A tracked robot's running gear is built as a frame of up to 50 kg, which two fitters hang on the hull's side wall on two of these locators before they put in its bolts. Measured outward from the wall's outer face, the frame's 5 mm plate lies from 22 to 27 mm, with a 16.4 mm round hole for one locator and a slot of that width for the other; the wall itself is 4 mm thick steel with a 10.2 mm hole, and must stay watertight. Nothing may stand beyond the plate's far face, the locators also guide the jig that drills the bolt holes, and 160 are needed a year.

The locator has to carry half a frame, 245 N, on a short cantilever and be part of a sealed wall. I turn it from S235 bar, which welds readily to the hull.

A 10 mm spigot, 3 mm long, finds the wall's hole and stops 1 mm short of the inside, so a weld can fill the hole and seal it. The shoulder beside it sets the pin square to the wall.

The body is 16 mm, which leaves 0.4 mm of play in the frame's hole. It ends at 26.5 mm, so it nearly fills the plate's thickness and still stays 0.5 mm inside its far face. A 1 mm chamfer helps the frame on.

The weakest section is the spigot: 245 N x 24.5 mm = 6 N m, which gives 61 MPa in 10 mm, well below the 235 MPa yield. The spigot is turned in a second set-up, after parting off.

The part in FreeCAD (millimetres):

```python
"""Frame pilot. Its spigot finds a hole in the hull's side, z = 0, which the weld closes; its tip ends inside the frame's plate."""

import FreeCAD as App
import Part
from FreeCAD import Vector

HULL_X = 240
BOSS_SPIGOT = 10
TRACK_X = 325
FRAME_IN = 58
PILOT_D = 16


def half_section(points):
    """Radii and heights of a turned piece, ready to revolve about Z."""
    corners = [Vector(x, 0, z) for x, z in points]
    return Part.Face(Part.makePolygon(corners + corners[:1]))


r, spigot, tip = PILOT_D / 2, BOSS_SPIGOT / 2, TRACK_X - FRAME_IN - HULL_X - 0.5
section = half_section([(0, -3), (spigot - 0.5, -3), (spigot, -2.5), (spigot, 0), (r, 0), (r, tip - 1), (r - 1, tip), (0, tip)])
pilot = section.revolve(Vector(0, 0, 0), Vector(0, 0, 1), 360)

result = pilot
Part.show(result)
```
